This deck joins the lower frame of a serving robot to the tower that carries its arms. Positions are from the robot's vertical axis, x sideways and y backward.

- Below: four hexagon posts, 13 mm across flats, with M8 threads, at x ±102, y −66 and 110.
- Above: four 20 mm square steel tubes, joined for good, at x ±45, y −28 and 40.
- Cable passages: 22 mm clear at x ±88, y 92, and 37 mm clear at x 0, y 7.
- A device rail with M4 screws at x ±60, y 97.
- An M5 bonding screw at x −66, y 0.
- A round socket with a 10 mm thread at x 40, y 152, within reach of a rear opening.

The tower brings a forward moment of 36 N m, and 80 N m when someone leans on the tray. The room inside the body is an oval of 400 x 350 mm. 300 a year.

Everything here is a hole pattern in one plane, so a flat laser-cut plate does it without tooling. S235 welds readily to the tubes.

The tubes stand inside the posts, so the plate bends between them. With the post rows 176 mm apart, 80 N m gives 455 N at a row. At the rear tubes, 70 mm away, that is 32 N m. Across the 236 mm width, less two 8 mm vent holes, 4 mm of steel sees about 54 MPa. It is higher close to the tubes, but there is room below the 235 MPa yield.

The plate runs from y −80 to 138, with 14 mm corners. Only a rounded tab, 26 mm wide, reaches out to the socket. Cable holes are 25 and 40 mm, to take snap-in grommets. An 8 mm hole under each tube vents it. Rail and bonding holes are tapped in the plate, so no nuts are needed below.

CAD program (build123d, mm):

```python
"""Top deck."""

from build123d import *

SIDES = (1, -1)
CLEAR = {3: 3.4, 4: 4.5, 5: 5.5, 6: 6.6, 8: 9}  # clearance holes
PLATE = 4
THICK = 8
TUBE = 20
PILLAR_X = 102
PILLAR_YS = (-66, 110)
DECK_FRONT = -80
DECK_BACK = 138
DECK_W = 236
DECK_R = 14
SIDE_GROMMET, SIDE_GROMMET_X, SIDE_GROMMET_Y, LOOM_GROMMET, LOOM_Y = 25, 88, 92, 40, 7
RAIL_Y = 97
RAIL_SCREWS = 120
MINUS_X = -66
BOND = (MINUS_X, 0)  # the frame's one tie to battery minus; the deck is painted, but not on this screw's seat or on those of the M8 screws into the posts
UPRIGHT_X, UPRIGHT_YS, VENT_D = 45, (-TUBE - THICK, 40), 8
M8_HOLE = 10.2
BUTTON_SOCKET = (40, 152)
SOCKET_TAB = 26
PILLARS = [(s * PILLAR_X, y) for y in PILLAR_YS for s in SIDES]
GROMMETS = [(s * SIDE_GROMMET_X, SIDE_GROMMET_Y) for s in SIDES]
UPRIGHTS = [(s * UPRIGHT_X, y) for y in UPRIGHT_YS for s in SIDES]
RAIL_BOLTS = [(s * RAIL_SCREWS / 2, RAIL_Y) for s in SIDES]
socket = BUTTON_SOCKET
holes = {M8_HOLE: [BUTTON_SOCKET], LOOM_GROMMET: [(0, LOOM_Y)], VENT_D: UPRIGHTS, 4: RAIL_BOLTS, 5: [BOND]}
wings = None

with BuildPart() as part:
    with BuildSketch():
        with Locations((0, DECK_FRONT)):
            RectangleRounded(DECK_W, DECK_BACK - DECK_FRONT, DECK_R, align=(Align.CENTER, Align.MIN))
            if wings:
                RectangleRounded(*wings, DECK_R, align=(Align.CENTER, Align.MIN))
        with Locations((socket[0], DECK_BACK)):
            SlotCenterToCenter(2 * (socket[1] - DECK_BACK), SOCKET_TAB, rotation=90)
        for d, places in [(CLEAR[8], PILLARS), (SIDE_GROMMET, GROMMETS), *holes.items()]:
            with Locations(places):
                Circle(d / 2, mode=Mode.SUBTRACT)
    extrude(amount=PLATE)

result = part.part
```
